Stacked 168 mm long, these sheets form both the magnetic core and the outer wall of a servo motor; about a million a year make 3,000 stacks. Round the axis turns a 74.8 mm rotor with six rings of eight magnets, each magnet spanning 38 degrees and giving about 0.85 T at 80 Hz, while twelve coils, each spanning 45 degrees, lie in one layer, with 92 wires of 1.0 mm in each side, laid in from the bore. The stack meets 146 mm square end pieces, leaves 25 mm square corners free for mounting screws, and lets M6 bolts through at (40, 63) mm from the axis and M5 screw tips at (-40, 63), each with its quarter turns, within a 165 mm square room.

Twelve coils in one layer have 24 sides, hence 24 slots. M400-50A at 0.5 mm suits 80 Hz and stamps well in these numbers.

A 76 mm bore leaves 0.6 mm of air round the rotor. The teeth are parallel and 5.4 mm wide, so each carries 0.85 x 9.95 / 5.4 = 1.57 T, close to where the steel saturates. Narrower teeth would lose torque; wider ones would take copper room.

The slots reach a radius of 61.5 mm and have round floors. Each offers about 160 mm², of which the copper fills 45%, leaving room for insulation. Their 2.5 mm mouths let the wires in a few at a time.

At least 9.8 mm of iron remains between slot floors and bolt holes. It carries half a pole's flux at about 1.1 T and leads heat to the outer skin. All eight holes are 6.6 mm. The top flat has a 0.4 mm step.

The model, in CadQuery:

```python
"""Stator lamination."""

import math
import cadquery as cq

BODY = 146
FLAT = 96  # between two corner channels
CHANNEL_R = 11
EDGE_R = 1.2
EAR = (40, 63)  # the bolt holes beside the channels
TIE_HOLE_D = 6.6
SHEET_T = 0.5
STEP_FROM, STEP_H = 2, 0.4  # a step along the top flat
BORE_D, SLOTS, TOOTH_W = 76, 24, 5.4
SLOT_PITCH = 360 / SLOTS
SLOT_MOUTH, SLOT_IN, SLOT_OUT = 2.5, 39.4, 61.5
FLANK = math.radians(SLOT_PITCH / 2)
SLOT_R = (SLOT_OUT * math.sin(FLANK) - TOOTH_W / 2) / (1 + math.sin(FLANK))  # the round floor runs into both flanks


def pinwheel(x, y):
    """A point, and the same a quarter turn further each time."""
    return [(x, y), (-y, x), (-x, -y), (y, -x)]


TIE_EARS = pinwheel(*EAR)
SCREW_EARS = pinwheel(-EAR[0], EAR[1])


def body():
    """The square with a channel in each corner. The top flat is raised in part."""
    step = cq.Workplane(origin=(STEP_FROM, BODY / 2, 0)).box(
        FLAT / 2 - STEP_FROM, STEP_H, SHEET_T, centered=False
    )
    channels = (
        cq.Workplane()
        .rarray(FLAT + BODY, FLAT + BODY, 2, 2)
        .rect(BODY, BODY)
        .extrude(SHEET_T)
        .edges("|Z")
        .fillet(CHANNEL_R)
    )
    return (
        cq.Workplane()
        .rect(BODY, BODY)
        .extrude(SHEET_T)
        .union(step)
        .cut(channels)
        .edges("|Z")
        .filter(lambda e: math.hypot(e.Center().x, e.Center().y) > math.hypot(FLAT, BODY) / 2 - 0.1)
        .fillet(EDGE_R)
    )


def slot_half_width(radius):
    """Between teeth with parallel flanks."""
    return radius * math.tan(FLANK) - TOOTH_W / 2 / math.cos(FLANK)


def slot(start):
    """A pear-shaped slot along x from the radius start, with its mouth."""
    end = SLOT_OUT - SLOT_R - SLOT_R * math.sin(FLANK)
    near, far = slot_half_width(start), slot_half_width(end)
    mouth = cq.Workplane().center(start, 0).rect(2 * SLOT_MOUTH, SLOT_MOUTH).extrude(SHEET_T)
    return (
        cq.Workplane()
        .moveTo(end, far)
        .lineTo(start, near)
        .lineTo(start, -near)
        .lineTo(end, -far)
        .threePointArc((SLOT_OUT, 0), (end, far))
        .close()
        .extrude(SHEET_T)
        .union(mouth)
    )


one_slot = slot(SLOT_IN).val()
slots = (
    cq.Workplane()
    .polarArray(0, SLOT_PITCH / 2, 360, SLOTS)
    .eachpoint(lambda loc: one_slot.moved(loc))
)
bore = cq.Workplane().circle(BORE_D / 2).extrude(SHEET_T)
# for the tie bolts and the tips of the housing screws
holes = cq.Workplane().pushPoints(TIE_EARS + SCREW_EARS).circle(TIE_HOLE_D / 2).extrude(SHEET_T)

result = body().cut(bore).cut(slots).cut(holes)
```
